Hand lever on a valve stem, 10,000 a year. Datum: stem axis, and the flat pad below (z 0). Shut, the arm points to -y; it swings 90° to +x.

- Stem: 6.44 (x) by 8.44, corners 1.7, top at z 5.5; M4 screw.
- Stops: a post's face at x -4.5, y -11 to -16 (shut); a housing's face at y 5.9, top z 5.6 (open).
- Lock pin at y 9.65, z 1.4: its 4.4 collar, x 2.1 to 5.6, must hold the shut lever and re-enter up to 6° off. Pushed back, it shows a 2 mm waist, which must clear.
- Blocker at y -0.5, z 2.5: 2.9 tail, from x -8.75 to -6.95. It may enter only within 3° of shut; otherwise the hub stops it, at 425 N.
- Catch: 4.6 wide, on a 2 mm pin at y -26.5, z 3; its 2.8 spring, at y -22.1, ends at z 7.5.

The valve takes 2.7 N m; keep the finger under 100 N and the arm under 50 mm.

The catch holds this lever by its arm; the lock pin and the blocker act on its hub, so the hub is a cam 8.5 mm in radius. That clears the lock pin's waist by 0.15 mm. A notch 0.9 mm deep and about 4 mm long in the rim, turned by 6°, meets the pin's collar flat on. On the front a gate 3.7 mm wide leaves the blocker's tail 0.4 mm a side, which is just under 3° at the rim. Beyond that the tail meets the rim.

The arm is 38 mm long: 2.7 N m is 71 N at its tip, and 82 N with the finger 5 mm further in. Its plate is 2.8 mm thick and passes 0.5 mm above the housing. Under it, a block carries the two stop faces, the 5 mm slot for the catch and the hole for its pin.

I have it investment cast in 304 with the underside open. Cam, stop faces and drive pocket are then milled in one set-up, so the locks and the stem agree in angle. The pocket's corners are round, to suit a cutter.

CAD program (CadQuery, mm):

```python
"""Lever. The stem's axis is at x 0, y 0; the pad, z 0 in the brief, is at z 24.5 here."""

import math

import cadquery as cq

SCREW_HOLE = 4.3
WEB_X = 5.9
PLAY = 0.1  # off the shaft in the looser running fits
STEM_TOP = 30
DRIVE = (6.5, 8.5)
DRIVE_R = 1.7
HUB_R, ARM_L, ARM_FRONT, ARM_BACK, LEVER_Z, PLATE_Z, TOP_Z = 9, 38, -4.5, 13.5, 25.1, 30.6, 33.4
ARM_STEP, LIP_Z, LIP_T, HEAD_BORE, HEAD_Z = (-8, -11), 26.4, 2, 9, 31.6
CAM_R = 8.5
BLOCK_L = 29
SLOT_Y = -14
NOTCH_X, NOTCH_W, RELOCK, GATE_X, GATE_W = 1.7, 3.2, 6, -7.2, 3.7  # for the lock pin and the blocker
CATCH_SLOT = 5
PIVOT_Y = -26.5
PIVOT_Z = 27.5
PIVOT_D = 2
CATCH_SPRING_Y = 4.4
CATCH_SPRING_Z = (26.5, 32)
CATCH_POCKET = 3
LEVER_POCKET = 3.6  # for the spring's upper end, with room on the pivot's side, where the lifted catch leans it
LEVER_POCKET_Y = PIVOT_Y + CATCH_SPRING_Y - (LEVER_POCKET - CATCH_POCKET) / 2
PIN_Y = 9.65
PIN_D = 4.5
BLOCKER_Y = -0.5


def lever_cam():
    """Block under the lever's plate: a gate for the blocker's tail, a notch for the lock pin, and the block that holds the catch.
    Fully open, the notch stops short of the tail, which bears on the full rim."""
    base = cq.Workplane("XY", origin=(0, 0, LEVER_Z))
    height = PLATE_Z - LEVER_Z
    block = (
        base.moveTo((ARM_FRONT + WEB_X) / 2, -BLOCK_L / 2)
        .rect(WEB_X - ARM_FRONT, BLOCK_L)
        .extrude(height)
    )
    cam = (
        base.circle(CAM_R)
        .extrude(height)
        .union(block)
        .edges("|Z")
        .edges(cq.selectors.BoxSelector((-CAM_R, -CAM_R, LEVER_Z), (CAM_R, -1, PLATE_Z)))
        .fillet(2)
    )
    # lets the tail in only within 3 degrees of shut
    gate = base.center(GATE_X - CAM_R / 2, BLOCKER_Y).slot2D(CAM_R + GATE_W, GATE_W).extrude(height)
    # meets the collar flat on
    notch = (
        base.center(NOTCH_X + CAM_R / 2, PIN_Y - (PIN_D - PLAY - NOTCH_W) / 2)
        .slot2D(CAM_R + NOTCH_W, NOTCH_W)
        .extrude(height)
        .rotate((0, 0, 0), (0, 0, 1), -RELOCK)
    )
    return cam.cut(gate).cut(notch)


def lever_blank(under):
    """The plate with its lip, on the given block."""
    plate = (
        cq.Workplane("XY", origin=(0, 0, PLATE_Z))
        .moveTo(HUB_R, 0)
        .threePointArc((-HUB_R, 0), (ARM_FRONT, -math.sqrt(HUB_R**2 - ARM_FRONT**2)))
        .lineTo(ARM_FRONT, -ARM_L)
        .lineTo(ARM_BACK, -ARM_L)
        .lineTo(ARM_BACK, ARM_STEP[1])
        .lineTo(HUB_R, ARM_STEP[0])
        .close()
        .extrude(TOP_Z - PLATE_Z)
        .edges("|Z")
        .edges(cq.selectors.BoxSelector((-HUB_R, -ARM_L + 1, PLATE_Z), (ARM_BACK + 1, -1, TOP_Z)))
        .fillet(2)
        .faces(">Z")
        .chamfer(0.4)
    )
    lip = cq.Workplane("XY", origin=(ARM_FRONT, -ARM_L, LIP_Z)).box(
        ARM_BACK - ARM_FRONT, LIP_T, PLATE_Z - LIP_Z, centered=False
    )
    slot_l = BLOCK_L + SLOT_Y + 1
    slot = cq.Workplane("XY", origin=(0, SLOT_Y - slot_l / 2, 0)).box(
        CATCH_SLOT, slot_l, PLATE_Z, centered=(True, True, False)
    )
    return (
        plate.union(lip)
        .union(under)
        .cut(slot)
        .edges("|Y")
        .edges(
            cq.selectors.BoxSelector(
                (-CATCH_SLOT / 2 - 0.01, -BLOCK_L, PLATE_Z - 0.01),
                (CATCH_SLOT / 2 + 0.01, SLOT_Y, PLATE_Z + 0.01),
            )
        )
        .fillet(0.5)
    )


drive = (
    cq.Workplane("XY", origin=(0, 0, LEVER_Z))
    .rect(*DRIVE)
    .extrude(STEM_TOP - LEVER_Z)
    .edges("|Z")
    .fillet(DRIVE_R)
)
pocket = (
    cq.Workplane("XY", origin=(0, LEVER_POCKET_Y, PLATE_Z))
    .circle(LEVER_POCKET / 2)
    .extrude(CATCH_SPRING_Z[1] - PLATE_Z)
)
pivot = (
    cq.Workplane("YZ")
    .center(PIVOT_Y, PIVOT_Z)
    .circle(PIVOT_D / 2)
    .extrude(HUB_R, both=True)
)

lever = (
    lever_blank(lever_cam())
    .cut(drive)
    .copyWorkplane(cq.Workplane("XY", origin=(0, 0, TOP_Z)))
    .pushPoints([(0, 0)])
    .cboreHole(SCREW_HOLE, HEAD_BORE, TOP_Z - HEAD_Z)
    .cut(pocket)
    .cut(pivot)
)

result = lever
```
